Each wheel axle of a pipe crawler leaves its chain case through this part, which holds the outer bearing and keeps water and wet polyurea out. Four per machine, 80 a year.

Measured outward from the case's outer face:
- Case wall 3 thick, with a Ø50 bore and four 4.5 holes on a 64 circle, at 45° to the case's edges; screws come from inside.
- Bearing 6004 (20 × 42 × 12) from 0 to 12; it must slide in, and the axle needs 0.1 end float, set by a shim ring between sprocket and bearing.
- Axle Ø20, turning at 10 rpm.
- The wheel's flat back starts at 32; inside it there is room for Ø130.
- Bearing load up to 1.5 kN, with chain and wheel pulling the same way.
- Seals to use: shaft seal 20 × 35 × 7 and O-rings 20 × 2.

A round part with several fits on one axis is a turning job. In 6061 the spigot, bearing seat and ring grooves are cut in one chucking, so they run true to each other; the shaft seal's seat follows.

The spigot fills the case's 50 mm bore. The bearing slides into a 42 mm seat that ends 12.1 from the case's face, which leaves the 0.1 float. A small relief behind the shoulder keeps it off the inner ring.

The case wall is only 3 thick, too thin for threads, so the M4 threads are in this part's 9 mm flange. They run right through it, so the screws go in with thread sealant; the flange itself is set on the case with flange sealant, as no ring seals that joint.

Two grooves hold the O-rings, squeezed by about 0.35 of their 2 mm. The double-lip seal sits outside them and meets the dirt first. The end lies at 29, so 3 mm stay free to the wheel.

CAD program (CadQuery, mm):

```python
"""Seal carrier. z points outward from the crawler's centre plane; the case's outer face lies at z = 93."""

import cadquery as cq

CASE_OUT = 93
CASE_WALL = 3
AXLE_D = 20
BEARING_6004 = (20, 27, 42, 12)
OUTER_BEARING = 93
CUP_D = 50
CARRIER_D, CARRIER_FLANGE_D, CARRIER_FLANGE, CARRIER_END, CARRIER_PCD = 52, 76, 102, 122, 64
CARRIER_GROOVES, GROOVE_W, WHEEL_SEAL = (107, 110.8), 2.65, (20, 35, 7)
END_FLOAT = 0.1  # of each axle; its shim ring is chosen to give this


def groove(r, z, width, floor):
    return [(r, z), (floor, z), (floor, z + width), (r, z + width)]


CASE_FLOOR = CASE_OUT - CASE_WALL
SEAT_R = BEARING_6004[2] / 2 + 0.01  # 42 H7: the chain case slides off its bearings
CARRIER_SHOULDER = OUTER_BEARING + BEARING_6004[3] + END_FLOAT
CARRIER_BORE_R = AXLE_D / 2 + 0.15
WHEEL_SEAL_Z = CARRIER_END - WHEEL_SEAL[2] - 0.5
CARRIER_GROOVE_R = AXLE_D / 2 + 1.65
CUP_R = CUP_D / 2 - 0.02

# The (radius, z) outline of the turned piece, with its chamfers
SEAL_CARRIER = [
    (SEAT_R, CARRIER_SHOULDER),
    (17, CARRIER_SHOULDER),
    (17, CARRIER_SHOULDER + 0.8),
    (CARRIER_BORE_R, CARRIER_SHOULDER + 0.8),
    *[p for z in CARRIER_GROOVES for p in groove(CARRIER_BORE_R, z, GROOVE_W, CARRIER_GROOVE_R)],
    (CARRIER_BORE_R, WHEEL_SEAL_Z),
    (WHEEL_SEAL[1] / 2, WHEEL_SEAL_Z),
    (WHEEL_SEAL[1] / 2, CARRIER_END - 0.5),
    (WHEEL_SEAL[1] / 2 + 0.5, CARRIER_END),
    (CARRIER_D / 2 - 1, CARRIER_END),
    (CARRIER_D / 2, CARRIER_END - 1),
    (CARRIER_D / 2, CARRIER_FLANGE),
    (CARRIER_FLANGE_D / 2 - 0.5, CARRIER_FLANGE),
    (CARRIER_FLANGE_D / 2, CARRIER_FLANGE - 0.5),
    (CARRIER_FLANGE_D / 2, CASE_OUT),
    (CUP_R, CASE_OUT),
    (CUP_R, CASE_FLOOR + 0.5),
    (CUP_R - 0.5, CASE_FLOOR),
    (SEAT_R + 0.5, CASE_FLOOR),
    (SEAT_R, CASE_FLOOR + 0.5),
]

carrier = cq.Workplane("XZ").polyline(SEAL_CARRIER).close().revolve(360, (0, 0, 0), (0, 1, 0))

# M4 through the flange
seal_carrier_holes = (
    cq.Workplane("XY", origin=(0, 0, CASE_OUT))
    .polarArray(CARRIER_PCD / 2, 45, 360, 4)
    .circle(4 / 2)
    .extrude(CARRIER_FLANGE - CASE_OUT)
)

result = carrier.cut(seal_carrier_holes)
```
